One hand pumps this lever of a strap tensioner through 75 degrees with 200 N on a knob at x 228, z 34.4 from the shaft (x rearward, z up), 16 mm to the open side of a ratchet 39 mm across and 10.6 mm wide. It turns on 14 and 10 mm journals either side of the ratchet, between faces 19 mm apart, and carries a 10.4 mm wide drive pawl at x 16, z 21 on a stepped 8 and 6 mm pin. Squeezed past rest, it must lever the shaft up 9 degrees, about a pivot at x 12.5, z 26, off a fixed pad whose 68 degree front passes x 28.8, z 11, with its top at z 17 back to x 42; when raised it meets a stop at 226 degrees, 12.6 mm from the shaft, and the knob, tilted 9 degrees, has a 14 x 17 mm tapered socket and a 6.35 mm cross pin; 4,000 a year.

Fork, cam surfaces and a lever that steps sideways make an awkward forging, so I investment-cast it in 42CrMo4, mill the fits and paint it.

The fork is 18 mm wide with an 11 mm slot, which leaves two 3.5 mm cheeks round ratchet and pawl. Below it a heel of 16 mm radius meets the pad's steep front and starts the lift with good leverage. A knuckle of 5 mm radius then takes over on the pad's top. A step on the hub meets the stop after 75 degrees.

Behind the fork the lever shifts over to the knob's plane as a T-section, with a flange 19 mm wide and 3.5 mm thick that narrows toward the knob. The bending stress in this section is greatest about 160 mm behind the shaft: 200 N x 68 mm on some 250 mm³, or 55 MPa.

The tang is 13.6 x 16.6 mm with a 1 degree taper, which leaves 0.4 mm of play in the socket.

The part in CadQuery (millimetres):

```python
"""Handle. The shaft's axis is at x 0, z 0; y 0 lies 24.5 mm to the open side of the ratchet's middle."""

import cadquery as cq
from math import acos, atan2, cos, degrees, hypot, radians, sin, sqrt

SWING = 75
EDGE = 1.5
FORK_Y = (15.5, 33.5)
SLOT_Y = (19, 30)
LUG_Y = (34, 40)
GRIP_Y = (0, 17)
MID_Y = sum(GRIP_Y) / 2
PAD_REAR = 42
STOP_ANGLE = 226
HUB_R, STEP_R = 12, 14.7
HEEL_AT, HEEL_R = (14, 17), 16
KNUCKLE_AT, KNUCKLE_R, NOTCH_Z = (33.5, 24.9), 5, 21
HANDLE_TOP = [(7, 32), (17, 38), (28, 42.3), (47, 47.3), (72, 51.2), (110, 53.2), (150, 51.2), (193, 44.5)]
HANDLE_UNDER = [(191.5, 33.5), (160, 35.8), (125, 35.2), (94, 32.9), (66, 30), (48, 26.4), (39, 22.8), (34, 18.3)]
FLANGE_W, FLANGE_T, WEB_W = (19, 12), 3.5, 6  # the flange narrows toward the knob
FLANGE_JOG, WEB_JOG = ((26, 50), (43, 70)), ((35, 64), (36, 68))  # x from and to, on the near and the far side
LABEL_X, LABEL_W = (127, 132), 8.5  # the web is thicker where it takes the label
FLARE_R, SLOT_END, SLOT_LIP = 6, 27, 15
KNOB_AT, KNOB_TILT = (228, 34.4), 9
COLLAR, COLLAR_X = (14, 18), (-37, -32.8)  # along the knob's axis, from its centre
BLEND = [(-42.5, 5, 9.5), (-39.1, 7.5, 12.6), (-36.4, 12, 16.2)]  # sections from the lever into the collar: place, width, height
TANG, TANG_R, TANG_ROOT, TANG_END, TANG_TAPER = (13.6, 16.6), 4, -34, 6, 1  # it fills the mouth of the knob
KNOB_R = 25.4
ROLL_D = 6.35
ROLL_X = -7
JOURNAL_D = 14
TAIL_D = 10
DRIVE_PIN_D = 6
DRIVE_HEAD_D = 8
DRIVE_AT = (16, 21)

KNOB_PLACE = cq.Location((KNOB_AT[0], MID_Y, KNOB_AT[1]), (0, 1, 0), KNOB_TILT)
ALONG = [(1, 0), (1, 0)]  # a jog leaves and arrives along x


def polar(r, angle, at=(0, 0)):
    return (at[0] + r * cos(radians(angle)), at[1] + r * sin(radians(angle)))


def nearest(shapes, *points):
    return [min(shapes, key=lambda s: s.distance(cq.Vertex.makeVertex(*p))) for p in points]


def side(y):
    """Side-view plane at y; it extrudes toward the open side."""
    return cq.Workplane("XZ", origin=(0, y, 0))


def rod(at, d, y0, y1):
    return side(y1).center(*at).circle(d / 2).extrude(y1 - y0)


def rounded(width, height, radius):
    """A rectangle with rounded corners."""
    return cq.Sketch().rect(width, height).vertices().fillet(radius)


def tangent(a, ra, b, rb):
    """The side on which a belt touches two circles as it runs anticlockwise from a to b."""
    dx, dy = b[0] - a[0], b[1] - a[1]
    return degrees(atan2(dy, dx)) - degrees(acos((ra - rb) / hypot(dx, dy)))


def recess(way):
    """The hollow under the flange on the near (-1) or far (1) flank."""
    k, end = way > 0, HANDLE_TOP[-1][0] + 1
    start, pad, web, out = FORK_Y[k] + way * 0.3, MID_Y + way * LABEL_W / 2, MID_Y + way * WEB_W / 2, MID_Y + way * 45
    roof = (
        side(60)
        .spline([(x, z - FLANGE_T) for x, z in HANDLE_TOP])
        .lineTo(HANDLE_TOP[-1][0], 0)
        .lineTo(HANDLE_TOP[0][0], 0)
        .close()
        .extrude(120)
    )
    tool = (
        cq.Workplane("XY")
        .moveTo(WEB_JOG[k][0], start)
        .spline([(WEB_JOG[k][1], pad)], tangents=ALONG, includeCurrent=True)
        .lineTo(LABEL_X[0], pad)
        .spline([(LABEL_X[1], web)], tangents=ALONG, includeCurrent=True)
        .lineTo(end - FLARE_R, web)
        .tangentArcPoint((end, web + way * FLARE_R), relative=False)
        .lineTo(end, out)
        .lineTo(20, out)
        .lineTo(20, start)
        .close()
        .extrude(60)
        .intersect(roof)
    )
    crease = [
        e for e in tool.edges().vals()
        if e.BoundingBox().zmin > 1 and abs(e.Center().y - out) > 1 and e.Center().x > 21
    ]
    return tool.newObject(crease).fillet(2)


# side view of the lever
step, under = STOP_ANGLE - SWING, tangent((0, 0), HUB_R, HEEL_AT, HEEL_R)
heel = [polar(HEEL_R, angle, HEEL_AT) for angle in (0, under / 2, under)]
near, far, end = MID_Y - FLANGE_W[0] / 2, MID_Y + FLANGE_W[0] / 2, HANDLE_TOP[-1][0] + 1
y0, y1 = near - 1, FORK_Y[1] + 1

# the straight neck between the step and the top, with a radius at both ends
neck_r = 4
foot, head = polar(STEP_R, 85), HANDLE_TOP[0]
neck = hypot(head[0] - foot[0], head[1] - foot[1])
dx, dz = (head[0] - foot[0]) / neck, (head[1] - foot[1]) / neck
nx, nz = dz, -dx  # into the lever

# lower radius: its centre lies outside the neck and outside the step
across = foot[0] * nx + foot[1] * nz - neck_r
along = sqrt((STEP_R + neck_r) ** 2 - across**2)
low = (across * nx + along * dx, across * nz + along * dz)
low_start = (low[0] * STEP_R / (STEP_R + neck_r), low[1] * STEP_R / (STEP_R + neck_r))
low_end = (low[0] + neck_r * nx, low[1] + neck_r * nz)

# upper radius: its centre is equally far from the neck and the top curve
chords = [0.0]
for a, b in zip(HANDLE_TOP, HANDLE_TOP[1:]):
    chords.append(chords[-1] + hypot(b[0] - a[0], b[1] - a[1]))
crest = side(y1).spline(HANDLE_TOP, parameters=chords).val()
lo, hi = 0.0, 10.0
for _ in range(50):
    u = (lo + hi) / 2
    p, t = crest.positionAt(u, mode="parameter"), crest.tangentAt(u, mode="parameter")
    high = (p.x + neck_r * t.z, p.z - neck_r * t.x)
    if (high[0] - foot[0]) * nx + (high[1] - foot[1]) * nz < neck_r:
        lo = u
    else:
        hi = u
high_start = (high[0] - neck_r * nx, high[1] - neck_r * nz)
crest = crest.trim(u, chords[-1])
high_end = (crest.startPoint().x, crest.startPoint().z)

handle = (
    side(y1)
    .newObject([crest])
    .toPending()
    .lineTo(*HANDLE_UNDER[0])
    .spline(HANDLE_UNDER)
    .lineTo(*heel[0])
    .threePointArc(heel[1], heel[2])
    .lineTo(*polar(HUB_R, under))
    .threePointArc(polar(HUB_R, 240), polar(HUB_R, step))
    .lineTo(*polar(STEP_R, step))
    .threePointArc(polar(STEP_R, 120), low_start)
    .tangentArcPoint(low_end, relative=False)
    .lineTo(*high_start)
    .tangentArcPoint(high_end, relative=False)
    .wire()
    .extrude(y1 - y0)
)

# top view of the flange
tips = [(end, MID_Y + way * FLANGE_W[1] / 2) for way in (-1, 1)]
plan = (
    cq.Workplane("XY")
    .moveTo(FLANGE_JOG[0][0], FORK_Y[0])
    .spline([(FLANGE_JOG[0][1], near)], tangents=ALONG, includeCurrent=True)
    .tangentArcPoint(tips[0], relative=False)
    .lineTo(*tips[1])
    .moveTo(FLANGE_JOG[0][0], FORK_Y[0])
    .lineTo(-20, FORK_Y[0])
    .lineTo(-20, FORK_Y[1])
    .lineTo(FLANGE_JOG[1][0], FORK_Y[1])
    .spline([(FLANGE_JOG[1][1], far)], tangents=ALONG, includeCurrent=True)
    .tangentArcPoint(tips[1], relative=False)
    .wire()
    .extrude(60, both=True)
)
handle = handle.intersect(plan)
top = nearest(handle.faces().vals(), (110, MID_Y, 60))[0]
handle = handle.newObject([e for e in top.Edges() if e.BoundingBox().xlen > 1]).fillet(EDGE)

handle = handle.cut(recess(-1)).cut(recess(1))
for width, z in ((FLANGE_W[0], HANDLE_TOP[5][1] - FLANGE_T - 1), (LABEL_W, HANDLE_UNDER[3][1])):
    points = [(HANDLE_TOP[5][0], MID_Y + way * width / 2, z) for way in (-1, 1)]
    handle = handle.newObject(nearest(handle.edges().vals(), *points)).fillet(1)

notch = (
    cq.Workplane("XY", origin=(heel[0][0], 0, 0))
    .box(PAD_REAR - heel[0][0], LUG_Y[1], NOTCH_Z, centered=False)
    .edges("<X and >Z")
    .fillet(0.5)
)
handle = handle.cut(notch).union(rod(KNUCKLE_AT, 2 * KNUCKLE_R, FORK_Y[0] + EDGE, FORK_Y[1] - EDGE))

# the knob's end, drawn along the knob's axis
collar = (
    cq.Workplane("YZ", origin=(COLLAR_X[0], 0, 0))
    .placeSketch(rounded(*COLLAR, 3))
    .extrude(COLLAR_X[1] - COLLAR_X[0])
    .faces("|X")
    .edges()
    .fillet(1.5)
)
blend = (
    cq.Workplane("YZ")
    .placeSketch(*[rounded(width, height, 2.2).moved(cq.Location((0, 0, x))) for x, width, height in BLEND])
    .loft()
)
tang = (
    cq.Workplane("YZ", origin=(TANG_ROOT, 0, 0))
    .placeSketch(rounded(*TANG, TANG_R))
    .extrude(TANG_END - TANG_ROOT, taper=TANG_TAPER)
)
for part in (collar, blend, tang):
    handle = handle.union(cq.Workplane(obj=part.val().moved(KNOB_PLACE)))

slot = (
    side(SLOT_Y[1])
    .polyline([(-20, -20), (KNUCKLE_AT[0], -20), (KNUCKLE_AT[0], SLOT_LIP), (SLOT_END, SLOT_LIP), (SLOT_END, 60), (-20, 60)])
    .close()
    .extrude(SLOT_Y[1] - SLOT_Y[0])
    .faces("<Y")
    .edges()
    .fillet(0.5)
    .faces(">Y")
    .edges()
    .fillet(0.5)
)
handle = handle.cut(slot)

for at, near_d, far_d in [((0, 0), JOURNAL_D, TAIL_D), (DRIVE_AT, DRIVE_HEAD_D, DRIVE_PIN_D)]:
    handle = handle.cut(rod(at, near_d, FORK_Y[0], SLOT_Y[0])).cut(rod(at, far_d, SLOT_Y[1], FORK_Y[1]))
roll = rod((ROLL_X, 0), ROLL_D, -KNOB_R, KNOB_R)
handle = handle.cut(cq.Workplane(obj=roll.val().moved(KNOB_PLACE)))

result = handle
```
